The left wheel of a robot vacuum cleaner hangs on a swinging gear case. Your part closes that case and takes the pull of the suspension spring. Datum: wheel axle; x toward the motor, y down, z away from the wheel.

The case's rim is at z 18.4. Its inside wraps circles of radius 14.6 at the axle and 4.6 at (52, ±7.5); the wall is 2 thick, 1.8 at the rim. Screw bosses for ST2.2 screws, 4.9 across there, stand at (−18.5, 0) and (40, ±12).

Three 2 mm gear pins at x 18, 29.25 and 40.5 end at z 19.2 and need support. The gears on them end at z 18.0, 12.6 and 10.0 and need 0.15 of end play. The axle ends at z 18, and so does the output gear on it, 27.5 across.

The spring hooks on at (56.8, −32.5), z 19.4, and pulls toward −x with up to 11.3 N. A switch lever must be worked at (53.5, −30.5), from z 18.4 to 10. Fluff must stay out. 60,000 a year.

PC-ABS is tough enough for a spring anchor and stays true enough for gear pins. Moulding forms the plate, pin supports and switch peg in one piece.

The plate is 2 mm thick and follows the case's outline. Three posts, 4.4 mm across, reach down to 0.15 mm above each gear. Their blind holes of 2.05 mm hold the pins upright and trap them.

An ear runs out to the spring's hole. At its root, about 19 mm from the pull and 11 wide, the stress is 11.3 × 19 / (2 × 11² / 6) = 5.3 MPa, so 2 mm is ample. Beside the hole a 3 mm peg goes down to z 10 and works the switch.

A lip 1.5 mm deep enters the case from x 8 to the motor end, at x 56.5, with 0.15 mm of play. There it makes fluff turn a corner. Round the axle the output gear leaves only 14.6 − 13.8 = 0.8 mm to the wall, too little for a lip. On that stretch the flat joint alone keeps fluff out, so it must close without a gap.

The lip does not stop the cover toward −x, the way the spring pulls; the gear pins in their holes locate it. Three small screws close the joint.

The model, in build123d:

```python
"""Left gear cover."""

import math
from build123d import *

def polar(r, angle, about=(0, 0)):
    return about[0] + r * math.cos(math.radians(angle)), about[1] + r * math.sin(math.radians(angle))


WALL = 2
DRAFT = 0.6
SMALL_CLEAR = 2.5
GEAR_PIN = 2
END_PLAY = 0.15
FINE_PINION = (0.5, 12)
FINE_WHEEL = (0.5, 33)
COARSE_PINION = (0.8, 12)
COARSE_WHEEL = (0.8, 33)


def centres(pinion, wheel):
    return pinion[0] * (pinion[1] + wheel[1]) / 2


ARM_PINS = [centres(COARSE_PINION, COARSE_WHEEL) + k * centres(FINE_PINION, FINE_WHEEL) for k in range(3)]
FAST_WIDE, SLOW_WIDE, GEAR_GAP = 2.2, 5, 0.4  # faces of the first two stages and of the third
ARM_GEAR_Z = [WALL + GEAR_GAP + k * (FAST_WIDE + GEAR_GAP) for k in (2, 1, 0)]
FAST_HIGH, SLOW_HIGH = FAST_WIDE + GEAR_GAP + SLOW_WIDE, 2 * SLOW_WIDE + GEAR_GAP
ARM_OUTLINE = [(0, 0, 14.6), (52, -7.5, 4.6), (52, 7.5, 4.6)]
ARM_SCREWS = [(-18.5, 0), (40, 12), (40, -12)]
CASE_DEEP = 18.4
SPRING_EYE = (56, 32)


def cut(*solids):
    add(list(solids), mode=Mode.SUBTRACT)


def drafted(sketch, z0, z1, angle=DRAFT):
    solid = Solid.extrude(Pos(0, 0, z0) * sketch.faces()[0], (0, 0, z1 - z0))
    if not angle:
        return solid
    return solid.draft([f for f in solid.faces() if abs(f.normal_at().Z) < 0.5], Plane((0, 0, z0), z_dir=(0, 0, z1 - z0)), angle)


def plan(points, grow=0):
    """A sketch through points (x, y) or (x, y, corner radius), offset outward by grow."""
    with BuildSketch() as sketch:
        Polygon(*[p[:2] for p in points], align=None)
        for x, y, radius in (p for p in points if len(p) == 3 and p[2]):
            fillet(sketch.vertices().sort_by_distance((x, y, 0))[0], radius)
        if grow:
            offset(amount=grow, kind=Kind.INTERSECTION)
    return sketch.sketch


def hull(circles, grow=0):
    """A sketch wrapped round circles (x, y, r) that are listed anticlockwise."""
    rings = [((x, y), r + grow) for x, y, r in circles]
    steps = list(zip(rings, rings[1:] + rings[:1]))
    normals = [math.degrees(math.atan2(b[1] - a[1], b[0] - a[0]) - math.acos((ra - rb) / math.dist(a, b))) for (a, ra), (b, rb) in steps]
    with BuildSketch() as sketch:
        with BuildLine():
            for k, ((a, ra), (b, rb)) in enumerate(steps):
                CenterArc(a, ra, normals[k - 1], (normals[k] - normals[k - 1]) % 360)
                Line(polar(ra, normals[k], a), polar(rb, normals[k], b))
        make_face()
    return sketch.sketch


def prism(points, z0, z1, angle=DRAFT, grow=0):
    return drafted(plan(points, grow), z0, z1, angle)


def block(x0, x1, y0, y1, z0, z1, r=0, angle=DRAFT):
    return prism([(x0, y0, r), (x1, y0, r), (x1, y1, r), (x0, y1, r)], z0, z1, angle)


def box(x0, x1, y0, y1, z0, z1, r=0):
    return block(x0, x1, y0, y1, z0, z1, r, 0)


def post(at, d, z0, z1, angle=DRAFT):
    base, high = Plane((*at, z0), x_dir=(1, 0, 0), z_dir=(0, 0, z1 - z0)), abs(z1 - z0)
    return Solid.make_cone(d / 2, d / 2 - high * math.tan(math.radians(angle)), high, base) if angle else Solid.make_cylinder(d / 2, high, base)


def disc(at, d, z0, z1):
    return post(at, d, z0, z1, 0)


def turned(profile, at=(0, 0), sweep=360):
    """A profile (r, z) revolved about an upright axis, evenly to both sides of +x."""
    solid = Solid.revolve(Plane.XZ * plan(profile).faces()[0], sweep, Axis.Z)
    return Location((*at, 0), (0, 0, -sweep / 2)) * solid


def bore(at, d, z0, z1, lead=0.3):
    """A straight seat whose mouth at z0 has a lead-in chamfer."""
    way = math.copysign(lead, z1 - z0)
    return turned([(0, z0), (d / 2 + lead, z0), (d / 2, z0 + way), (d / 2, z1), (0, z1)], at)


def gear_cover():
    top, (x, y) = CASE_DEEP + WALL, SPRING_EYE
    ends = [ARM_GEAR_Z[0] + SLOW_HIGH, *(z + FAST_HIGH for z in ARM_GEAR_Z[1:])]
    with BuildPart() as cover:
        add([drafted(hull(ARM_OUTLINE, WALL - 0.2), CASE_DEEP, top, 0), disc(ARM_SCREWS[0], 6.4, CASE_DEEP, top), drafted(hull([(50, 8, 6), (x, y, 4)]), CASE_DEEP, top, 0)])
        lip = drafted(hull(ARM_OUTLINE, -0.15), CASE_DEEP, CASE_DEEP - 1.5, 5) - drafted(hull(ARM_OUTLINE, -1.4), CASE_DEEP - 2, CASE_DEEP, 0)
        add((lip & box(8, 60, -20, 20, 0, top)) - [disc(p, 6, 0, top) for p in ARM_SCREWS])  # lapped joint
        add([post((px, 0), 4.4, CASE_DEEP, z + END_PLAY) for px, z in zip(ARM_PINS, ends)] + [post((x - 2.5, y - 1.5), 3, CASE_DEEP, 10)])  # the peg works the drop switch
        cut(*[bore((px, 0), GEAR_PIN + 0.05, z + END_PLAY, top - 1, 0.2) for px, z in zip(ARM_PINS, ends)], *[disc(p, SMALL_CLEAR, CASE_DEEP, top) for p in ARM_SCREWS], disc((x + 0.8, y + 0.5), 2.5, CASE_DEEP, top))
    return cover.part


result = mirror(gear_cover(), Plane.XZ)
```
